A hand lever charges a breaker's springs in three strokes through a ratchet. Between strokes a holding pawl keeps the ratchet from running back. This part carries that pawl, and also ends the lever's stroke both ways.

Measure from the inner face of the drive's 3.04 mm side plate. Outside that plate lies a 12.7 mm steel strap, held to it by two M8 bolts 45 and 95 mm from this part; both have a reamed 12 mm hole for this part. The lever's hub turns between 4 and 19.9 mm and has a curved slot, 12.1 mm wide, that runs over the part. The pawl, 7.94 mm thick with an 8 mm bore, starts at 20.5 mm, with its spring beside it; together they take 13.1 mm.

The pawl pushes with 1.6 kN. An operator pulling 300 N at 285 mm drives the slot's end, at 58 mm radius, against the part with 1.5 kN. 600 a year.

The pawl's push acts 24.5 mm out from the plate, so the root must carry 1.6 × 24.5 = 39 N m. A 3 mm sheet can't hold that alone, which is why the stud runs through plate and strap, 15.7 mm in all. It is 12.04 mm thick there and pressed into the reamed holes.

I turn it from quenched and tempered 42CrMo4 and zinc plate it. At the 12 mm root the bending stress is 229 MPa, well inside this steel's yield.

A 22 mm collar, 3.5 mm thick, seats on the plate and leaves 0.5 mm to the lever's hub. From there a length 12 mm in diameter runs in the hub's slot and is the stop for both ends of the stroke. The lever's 1.5 kN acts 12 mm out from the plate. If it comes on top of the pawl's push, the root carries 57 N m at 333 MPa, still inside the yield.

At 20.3 mm the stud steps down to 7.8 mm for the pawl and its spring. A 6 mm groove behind them takes a clip.

CAD program (CadQuery, mm):

```python
"""Pawl stud."""

import cadquery as cq

PLATE = 3.04
BAR = 7.94
TIGHT = 0.02
CHEEK_X = (477, 632)
RATCHET_X = 497.5
PAWL_STUD_D = 12
PAWL_STRAP_T = 12.7

PAWL_GRIP = BAR + 5.2  # pawl and spring, from the pawl's near face to the clip

seat = RATCHET_X - CHEEK_X[0]
groove = seat + PAWL_GRIP
lead = 0.5

# shank through the plate and strap
stud = (
    cq.Workplane("XY", origin=(0, 0, -PLATE - PAWL_STRAP_T))
    .circle(PAWL_STUD_D / 2 + TIGHT)
    .extrude(PLATE + PAWL_STRAP_T)
    .faces("<Z").edges().chamfer(lead)
)

# collar
stud = (
    stud.faces(">Z").workplane()
    .circle(22 / 2)
    .extrude(3.5)
    .edges(cq.selectors.RadiusNthSelector(-1)).chamfer(lead)
)

# shoulder
stud = (
    stud.faces(">Z").workplane()
    .circle(PAWL_STUD_D / 2)
    .extrude(seat - 0.2 - 3.5)
    .faces(">Z").edges().chamfer(lead)
)

# pawl journal, clip groove and end
stud = (
    stud.faces(">Z").workplane()
    .circle(7.8 / 2)
    .extrude(PAWL_GRIP + 0.2)
    .faces(">Z").workplane()
    .circle(6 / 2)
    .extrude(0.75)
    .faces(">Z").workplane()
    .circle(7.8 / 2)
    .extrude(2.3 - 0.75)
    .faces(">Z").edges().chamfer(lead)
)

result = stud
```
